- Holds the end of a drive belt at one corner of a router's frame, and lets the user hook it in and pin it by hand.
- Datum: the pin's axis and the top of the frame's plywood plate.
- Pin: 9.5 mm across, 45 mm long under its head; it goes on into a 9.8 mm hole in the plate, which is 15 mm thick, and its detent ball catches underneath.
- Belt eye: 18 mm outside, 10 mm high, with a 10 mm hole. It lies on the plate and swings 41 degrees to each side. Its shank reaches 36 mm from the pin's axis: 15 mm wide at 15 mm, 9 mm wide from 23 mm on, and 12 mm high beyond 23 mm.
- Two 4 mm wood screws enter the frame in line with the pin, 33.9 mm to each side of it, square to the belt's middle direction.
- Pull: up to 295 N level, or 223 N rising at 19 degrees.
- 8,000 a year, in damp and sawdust.

The pin should be held on both sides of the eye, so that it doesn't bend as a cantilever. The anchor is therefore a hood: the plate holds the pin below, and a boss up to 22 mm high holds it above. The room inside is 11 mm high for the 10 mm eye. An upward pull of 223 x sin 19° = 73 N goes into the roof and down to the two screws.

Users can hardly see the eye under the hood. A vee at the back, fitted to the eye with 0.3 mm play, stops it right under the pin when pushed home.

Glass-filled nylon is moulded in a plain two-part tool. The core rises under the hood and out through the mouth, so no slide is needed; the mouth's sides lean 4 degrees where core and cavity shut on each other. The solid behind the vee is cored out to leave a 2.4 mm wall. The feet are 4 mm thick.

The part in FreeCAD (millimetres):

```python
"""Anchor. A hood over the belt's eye, open toward +x. Pushed home in its vee, the eye lies under the pin, which drops through it into the frame's plywood plate."""

import math
import FreeCAD as App
import Part
from FreeCAD import Vector

CORNER_NEAR = 48
SCREW_CLEAR = 4.2
SCREW_SINK = 8
ANCHOR_FOOT = CORNER_NEAR / math.sqrt(2)
ANCHOR_PLATE, ANCHOR_FRONT, ANCHOR_H, HOOD_R, HOOD_H = 4, 5.5, 22, 16, 11
PIN_HOLE = 9.8
EYE_R = 9
EYE_PLAY = 0.3
EYE_VEE = 45
DRAFT, FINE_DRAFT, SHUT_OFF, WALL = 1, 0.6, 4, 2.4
TRACE = 0.001  # least inset of the feet, so that their sharp inner corners have an arc to loft from


def polar(radius, angle):
    return Vector(radius * math.cos(math.radians(angle)), radius * math.sin(math.radians(angle)), 0)


def slope(angle):
    return math.tan(math.radians(angle))


def both_sides(points):
    """The points and their mirror images across the x axis, in one round."""
    return [(x, -y) for x, y in points] + points[::-1]


def across(point):
    return Vector(point.x, -point.y, point.z)


def line(a, b):
    return Part.LineSegment(a, b).toShape()


def arc(a, b, c):
    return Part.Arc(a, b, c).toShape()


def outline(corners, inset):
    """A counterclockwise polygon of (x, y, radius) corners, drawn in by the inset; inner corners turn round."""
    points = [Vector(x, y, 0) for x, y, _ in corners]
    turns = []
    for i, (x, y, radius) in enumerate(corners):
        before = (points[i] - points[i - 1]).normalize()
        after = (points[(i + 1) % len(points)] - points[i]).normalize()
        n1, n2 = Vector(-before.y, before.x, 0), Vector(-after.y, after.x, 0)
        miter = (n1 + n2) * (1 / (1 + n1.dot(n2)))
        if radius == 0 and before.cross(after).z > 0:
            turns.append([points[i] + miter * inset])
        else:
            centre, r = points[i] + miter * radius, radius - inset
            middle = (n1 + n2).normalize()
            turns.append([centre - n1 * r, centre - middle * r, centre - n2 * r])
    edges = []
    for i, turn in enumerate(turns):
        if len(turn) == 3:
            edges.append(arc(*turn))
        edges.append(line(turn[-1], turns[(i + 1) % len(turns)][0]))
    return Part.Wire(edges)


def drafted(profile, height, angle=DRAFT):
    """The profile, a function of its inset, drawn up from z = 0 and narrowing by the draft."""
    top = profile(height * slope(angle)).translated(Vector(0, 0, height))
    return Part.makeLoft([profile(0), top], True, True)


def peg(d, z0, z1, angle=DRAFT):
    """A round boss or hole, d across at z0, narrowing toward z1."""
    tip = d / 2 - abs(z1 - z0) * slope(angle)
    return Part.makeCone(d / 2, tip, abs(z1 - z0), Vector(0, 0, z0), Vector(0, 0, z1 - z0))


def countersunk(hole, head, face, y):
    """A hole with a 90 degree countersink at the face."""
    sink = Part.makeCone(head / 2, hole / 2, (head - hole) / 2, Vector(0, y, face), Vector(0, 0, -1))
    return sink.fuse(Part.makeCylinder(hole / 2, face, Vector(0, y, 0)))


def anchor_feet(inset):
    points = both_sides([(-23, 12), (-8, ANCHOR_FOOT + 9), (ANCHOR_FRONT + 2, ANCHOR_FOOT + 9), (ANCHOR_FRONT + 2, 26), (ANCHOR_FRONT - 2, 21)])
    corners = [(x, y, 6 if x < 0 or abs(y) > ANCHOR_FOOT else 0) for x, y in points]
    return outline(corners, max(inset, TRACE))


def anchor_mouth(inset):
    """Its sides lean, because the mould's core shuts on the cavity there."""
    x0, x1, y1 = ANCHOR_FRONT - HOOD_H * slope(SHUT_OFF - DRAFT), 2 * HOOD_R, HOOD_R + 4
    return outline([(x0, -y1, 0), (x1, -y1, 0), (x1, y1, 0), (x0, y1, 0)], inset)


def anchor_vee(inset):
    far = polar(seat, 90 + EYE_VEE) + polar(3 * HOOD_R, EYE_VEE)
    apex = -seat / math.sin(math.radians(EYE_VEE))
    return outline([(apex, 0, seat), (far.x, -far.y, 0), (far.x, far.y, 0)], inset)


def anchor_relief(inset):
    """The room between the hood and the back of the vee's wall, its two tips rounded by 1."""
    back, tip = seat + WALL, 1
    normal = polar(1, 90 + EYE_VEE)
    reach = math.sqrt((HOOD_R - tip) ** 2 - (back + tip) ** 2)
    centre = normal * (back + tip) + polar(reach, EYE_VEE)
    outward = Vector(centre).normalize()
    on_hood = outward * (HOOD_R - inset)
    on_vee = centre - normal * (tip - inset)
    middle = centre + (outward - normal).normalize() * (tip - inset)
    touch = normal * (back + inset)
    return Part.Wire([
        arc(on_hood, Vector(inset - HOOD_R, 0, 0), across(on_hood)),
        arc(across(on_hood), across(middle), across(on_vee)),
        line(across(on_vee), across(touch)),
        arc(across(touch), Vector(-back - inset, 0, 0), touch),
        line(touch, on_vee),
        arc(on_vee, middle, on_hood),
    ])


hood_d, seat = 2 * (HOOD_R + 3.5), EYE_R + EYE_PLAY
room = peg(2 * HOOD_R, 0, HOOD_H).common(drafted(anchor_vee, HOOD_H))
relief = drafted(anchor_relief, HOOD_H)  # cored out behind the vee

anchor = drafted(anchor_feet, ANCHOR_PLATE)
anchor = anchor.fuse(peg(hood_d, 0, HOOD_H + 3.5))
anchor = anchor.fuse(peg(PIN_HOLE + 7, HOOD_H, ANCHOR_H)).removeSplitter()
for hollow in (room, relief):
    anchor = anchor.cut(hollow)
anchor = anchor.cut(drafted(anchor_mouth, HOOD_H, SHUT_OFF))
anchor = anchor.cut(peg(PIN_HOLE + 0.3, ANCHOR_H, HOOD_H, FINE_DRAFT))
for y in (-ANCHOR_FOOT, ANCHOR_FOOT):
    anchor = anchor.cut(countersunk(SCREW_CLEAR, SCREW_SINK, ANCHOR_PLATE, y))

result = anchor.removeSplitter()
Part.show(result)
```
